Eight spice jars hang by their caps from this part, which turns with a central post. Heights are from the post's shoulder.

- Post: 36.6 mm across at the shoulder, widening 1° a side below, with a hexagonal stud 16 mm across flats above.
- A knob with a 37.6 mm foot lands at height 2 and clamps the part. A gate stub up to 0.6 mm high sits under that foot, 14 mm from the axis, in any of six positions.
- Caps: eight, evenly spaced at radius 72. Each is a cone of radius 15.7 at height −21, widening 13.5° a side up to height 2.5. The jar's neck just below has radius 15.4.
- A jar must come out sideways after a lift of 15 mm at most, and stay put in ordinary turning.
- Loads: 1.1 N a jar; a hand pressing 50 N between two jars, 72 mm out.
- Kitchen use, wiped clean. Yearly need: 100,000.

The jars need seats that are open to the edge yet hold a cap. Each seat copies the cap's cone and wraps it past the half. Its mouth closes in by about 1.3 mm a side, 7 mm outside the cap's centre, then flares 8° a side to guide the jar in. A lift of 1.3 / tan 13.5° = 5.4 mm frees the cap.

The part is an ABS shell, 2 mm thick and 170 mm across, with a skirt down to height −13. Between the seats the arms narrow to about 13 mm at the top, so the hand's load needs depth below. Sixteen ribs, 1.4 mm thick, run to every seat and arm and deepen to 17.5 mm at a hub round the post. They are thinner than the shell, which limits sinks on the top.

Seats, skirt and ribs all open along the draw, so the mould needs no slides. Six shallow wells, 14 mm out, take the knob's gate stub whichever way the hexagon goes on.

The part in FreeCAD (millimetres):

```python
"""Carrier disc. A shell with eight seats. Under it, ribs run from a hub on the post to each seat and into each arm.
Here z counts from the table that the rack stands on; the post's shoulder, the brief's height 0, is at z = 109.5."""

import FreeCAD as App
import Part
from FreeCAD import Vector
from math import hypot, radians, sqrt, tan

WALL = 2  # of the stand
DRAFT = 1
LEAN, POST_LEAN = tan(radians(0.6)), tan(radians(DRAFT))  # draft of bores and ribs, and of the post
FIT = 0.25  # across, between mouldings that plug together
WELL_D = 5
WELL_H = 0.6
THRUST_Z = 11.5
BUSH_WALL = 1.6
POST_R, POST_Z, SHOULDER_Z = 20, THRUST_Z + BUSH_WALL, 109.5
POST_H = SHOULDER_Z - POST_Z
POST_TOP_R = POST_R - POST_H * POST_LEAN
STUD_AF = 16
STUD_H = 14
JARS, PITCH_R = 8, 72
DISC_R, DISC_TOP, FLAT_R = 85, SHOULDER_Z + WALL, 24
SKIRT_Z, SKIRT_LEAN, EDGE_Z, EDGE_FILLET, SEAT_FILLET = 96.5, 1, 109.5, 6.5, 0.8
THROAT, THROAT_AT, MOUTH_FLARE = 1.3, 7, 8  # a seat closes in on its cap by 1.3 a side, then opens out
DISC_RIB, GUSSET_R, HUB_WALL, HUB_LOW = 1.4, 46, 1.8, 92  # the ribs deepen toward the hub
GATE_AT = 14  # of the disc and of the knob
JAR_Z = 20
CUP_H = 18.5
BODY_H = 50
CAP_Z, CAP_R, CAP_TAPER = JAR_Z + CUP_H + BODY_H, 15.7, tan(radians(13.5))
RIM_H = 23.5

ORIGIN, UP = Vector(0, 0, 0), Vector(0, 0, 1)


def cap_r(z):
    """Radius of the cap's cone, z above its lower edge."""
    return CAP_R + z * CAP_TAPER


def outline(points):
    """A closed wire through the points."""
    return Part.makePolygon(points + points[:1])


def turned(*points):
    """A solid of revolution about z, from the corners (r, z) of its section."""
    return Part.Face(outline([Vector(r, 0, z) for r, z in points])).revolve(ORIGIN, UP, 360)


def around(shape, count, start=0):
    """Copies of the shape, evenly spaced about z."""
    return [shape.rotated(ORIGIN, UP, start + i * 360 / count) for i in range(count)]


def merged(shape):
    """The shape, with neighbouring pieces of one surface joined into one face."""
    unify = Part.ShapeUpgrade.UnifySameDomain(shape)
    unify.build()
    return unify.shape()


def bar(start, end, bottom, top, low_width, top_width):
    """A bar along x from start to end, with its own width at the bottom and at the top."""
    low, high = low_width / 2, top_width / 2
    section = outline([
        Vector(start, -low, bottom),
        Vector(start, low, bottom),
        Vector(start, high, top),
        Vector(start, -high, top),
    ])
    return Part.Face(section).extrude(Vector(end - start, 0, 0))


def hexagon(across_flats, z, height):
    top_width = across_flats - 2 * height * tan(radians(DRAFT))
    flats = bar(-across_flats, across_flats, z, z + height, across_flats, top_width)
    return flats.common(flats.rotated(ORIGIN, UP, 60)).common(flats.rotated(ORIGIN, UP, 120))


def gate_wells(z):
    """Six wells in the face at z: one for each way that the hexagon goes together."""
    return around(Part.makeCylinder(WELL_D / 2, 2 * WELL_H, Vector(GATE_AT, 0, z - WELL_H)), 6)


def rib(start, end, bottom, top, root):
    """A radial rib along +x, thinner toward its lower edge."""
    return bar(start, end, bottom, top, root - 2 * (top - bottom) * LEAN, root)


def seat(grow):
    """The cone of a cap, with a mouth toward +x that a jar passes only when it is lifted."""
    reach, flare = DISC_R - PITCH_R + WALL, tan(radians(MOUTH_FLARE))
    ends = [(cap_r(z) + grow, CAP_Z + z) for z in (0, RIM_H)]

    def mouth_outline(r, z):
        near, far = r - THROAT - THROAT_AT * flare, r - THROAT + (reach - THROAT_AT) * flare
        return outline([Vector(0, -near, z), Vector(reach, -far, z), Vector(reach, far, z), Vector(0, near, z)])

    mouth = Part.makeLoft([mouth_outline(r, z) for r, z in ends], True)
    return mouth.fuse(turned((0, CAP_Z), *ends, (0, CAP_Z + RIM_H)))


def arc_middle(center, start, end):
    """The point halfway along the shorter arc from start to end."""
    return center + ((start - center) + (end - center)).normalize() * (start - center).Length


def crowned(inset):
    """The disc without its seats: flat in the middle, then an arc down to a rounded edge."""
    crown = Vector(FLAT_R, 0, DISC_TOP - inset)
    edge = Vector(DISC_R - SKIRT_LEAN - inset, 0, EDGE_Z - inset)
    skirt = Vector(DISC_R - inset, 0, SKIRT_Z)
    fillet_r = EDGE_FILLET - inset

    # the crown's arc leaves the flat at a tangent and aims at the edge
    run, drop = edge.x - crown.x, crown.z - edge.z
    crown_r = (run**2 + drop**2) / (2 * drop)
    crown_center = crown - Vector(0, 0, crown_r)

    # the edge's fillet touches the crown's arc and the skirt
    down = (skirt - edge).normalize()
    inward = Vector(down.z, 0, -down.x)
    offset = edge + inward * fillet_r - crown_center
    along = offset.dot(down)
    setback = -along - sqrt(along**2 - offset.dot(offset) + (crown_r - fillet_r) ** 2)
    fillet_center = edge + inward * fillet_r + down * setback
    fillet_top = crown_center + (fillet_center - crown_center).normalize() * crown_r
    fillet_low = edge + down * setback

    straight = Part.makePolygon([crown, Vector(0, 0, DISC_TOP - inset), Vector(0, 0, SKIRT_Z), skirt, fillet_low])
    arcs = [
        Part.Arc(fillet_low, arc_middle(fillet_center, fillet_low, fillet_top), fillet_top).toShape(),
        Part.Arc(fillet_top, arc_middle(crown_center, fillet_top, crown), crown).toShape(),
    ]
    return Part.Face(Part.Wire(straight.Edges + arcs)).revolve(ORIGIN, UP, 360)


def on_seat_rim(edge):
    """Whether an edge is where a seat breaks through the crown or the skirt."""
    if isinstance(edge.Curve, (Part.Circle, Part.Line)):
        return False
    center = edge.CenterOfMass
    on_skirt = hypot(center.x, center.y) > DISC_R - 1.5 and center.z > SKIRT_Z + 1
    return on_skirt or center.z > EDGE_Z - 4.5


def disc_form(inset):
    """The crowned disc as a solid, with its seats; with an inset, the room under it."""
    pocket = seat(inset).translated(Vector(PITCH_R, 0, 0))
    form = merged(crowned(inset).cut(around(pocket, JARS, 180 / JARS)))
    if not inset:
        form = form.makeFillet(SEAT_FILLET, [edge for edge in form.Edges if on_seat_rim(edge)])
    return form


bore = POST_TOP_R + FIT / 2
mouth = bore + (SHOULDER_Z - HUB_LOW) * POST_LEAN
gussets = turned((0, SKIRT_Z), (GUSSET_R, SKIRT_Z), (bore + HUB_WALL, HUB_LOW), (0, HUB_LOW))
hub = turned((bore, SHOULDER_Z), (bore + HUB_WALL, SHOULDER_Z), (bore + HUB_WALL - 0.2, HUB_LOW), (mouth, HUB_LOW))
web = rib(bore + 1, DISC_R, HUB_LOW, SHOULDER_Z, DISC_RIB)
webs = around(web, 2 * JARS)

room = disc_form(WALL).fuse(gussets).cut(hub).cut(webs)
disc = (
    disc_form(0)
    .fuse(gussets)
    .cut(room)
    .cut(hexagon(STUD_AF + FIT, SHOULDER_Z, STUD_H))
    .cut(gate_wells(DISC_TOP))
)

result = merged(disc)
Part.show(result)
```
